A robot's road wheels sit in pairs on small bogies, and each bogie hangs in a swinging fork. The fork has two of these plates, one on each side of the bogie. Origin at the fork's pivot, x towards the bogie, y up, in mm.

Requirements:
- Pivot (0, 0): a flanged plain bush, 18 outside, with a barrel 5 long, pressed in.
- Bogie bolt M10 at (112, -7). The shock absorber acts on the same bolt.
- A 10 mm hardened pin at (112, 23), pressed in, limits the bogie's rocking.
- A cross bar joins the two plates; its 12 mm ends enter at (26, 37).
- An axle nut, 21 across its corners, moves in the plate's plane between (52, -9) and (58, -34).
- Side load at the bogie: 1 kN. Track lugs pass close below the pivot.
- Outdoor use in mud; 1,600 a year.

Since the shock absorber acts on the bogie's own bolt, the arm carries little vertical bending. The side load decides. One plate alone would see 1,000 × 58 / 214 = 270 MPa above the axle nut, and more towards the pivot. So I weld both plates to the cross bar, and they share the load as a frame. That calls for a weldable steel: S355, 6 mm thick, which also takes the bush's barrel.

The outline is a laser-cut band round the four holes. An arch of 25 mm radius clears the axle nut through its whole swing and leaves 36 mm of height above it. The pivot's boss has a radius of only 13 mm, because the track's lugs pass below.

The seats for bush and pin are reamed through both plates after welding, so that they line up. The pin's seat is 10 M7, 9.985 to 10.000 mm, and is drawn at 9.99 mm. A hardened pin of 10 m6 measures 10.006 to 10.015 mm, which leaves a press fit of 0.006 to 0.030 mm. A seat of 9.96 mm would be too tight: the pin would be about 0.05 mm oversize, while S355 starts to yield round it at 10 × 355 / 210,000 = 0.017 mm. Pressing it in could gall the seat and bend the fork. At the tight end of M7 the steel still yields, but only in a ring of 5 × √(0.030 / 0.017) − 5 = 1.6 mm round the pin, and the wall there is 7 mm wide.

The part in FreeCAD (millimetres):

```python
"""Arm plate. Arched over the inner road wheel's axle nut."""

import math
import FreeCAD as App
import Part
from FreeCAD import Vector

PLATE_T = 6
ARM_L = 112
ARM_FALL = 7
ARM_BOSS_R = 13
ARM_END_R = 14
ARM_TIE, ARM_TIE_BOSS_R = (26, 37), 15  # the cross bar, from the arm's pivot; the road wheel and a second fork on the same pivot pass it
ARM_TIE_PILOT = 12
BOGIE_HALF = 58
STOP_R = 30
STOP_D = 10
STOP_SEAT = STOP_D - 0.01  # M7, for a hardened pin m6
PIVOT_HOLE = 10.2
BUSH_D = 18


def toward(point, length, angle):
    return Vector(point[0] + length * math.cos(math.radians(angle)), point[1] + length * math.sin(math.radians(angle)), 0)


def bearing_of(a, b):
    return math.degrees(math.atan2(b[1] - a[1], b[0] - a[0]))


def belt_runs(circles):
    """The straight runs of a band laid anticlockwise round (centre, radius): start, end and outward direction."""
    runs = []
    for (a, ra), (b, rb) in zip(circles, circles[1:] + circles[:1]):
        out = bearing_of(a, b) - math.degrees(math.acos((ra - rb) / math.dist(a, b)))
        runs.append((toward(a, ra, out), toward(b, rb, out), out))
    return runs


def band(circles):
    """The face inside a band laid round circles."""
    runs, edges = belt_runs(circles), []
    for (start, end, out), (then, _, then_out), (centre, r) in zip(runs, runs[1:] + runs[:1], circles[1:] + circles[:1]):
        middle = toward(centre, r, out + (then_out - out) % 360 / 2)
        edges += [Part.LineSegment(start, end).toShape(), Part.Arc(end, middle, then).toShape()]
    return Part.Face(Part.Wire(edges))


arch, end, pin = ARM_L - BOGIE_HALF, (ARM_L, -ARM_FALL), (ARM_L, STOP_R - ARM_FALL)
flat = band([((0, 0), ARM_BOSS_R), (end, ARM_END_R), (pin, 12), (ARM_TIE, ARM_TIE_BOSS_R)])
plate = flat.extrude(Vector(0, 0, PLATE_T))

# the cylinder's seam is turned down, clear of the plate
arch_centre = Vector(arch, -14, 0)
relief = Part.makeCylinder(25, PLATE_T, arch_centre)
relief.rotate(arch_centre, Vector(0, 0, 1), -90)
plate = plate.cut(relief)

corners = [
    e for e in plate.Edges
    if e.BoundBox.ZLength > PLATE_T / 2 and e.CenterOfMass.y < 0 and abs(e.CenterOfMass.x - arch) < 26
]
plate = plate.makeFillet(12, corners)

for point, d in (((0, 0), BUSH_D), (end, PIVOT_HOLE), (pin, STOP_SEAT), (ARM_TIE, ARM_TIE_PILOT + 0.3)):
    plate = plate.cut(Part.makeCylinder(d / 2, PLATE_T, Vector(point[0], point[1], 0)))

result = plate
Part.show(result)
```
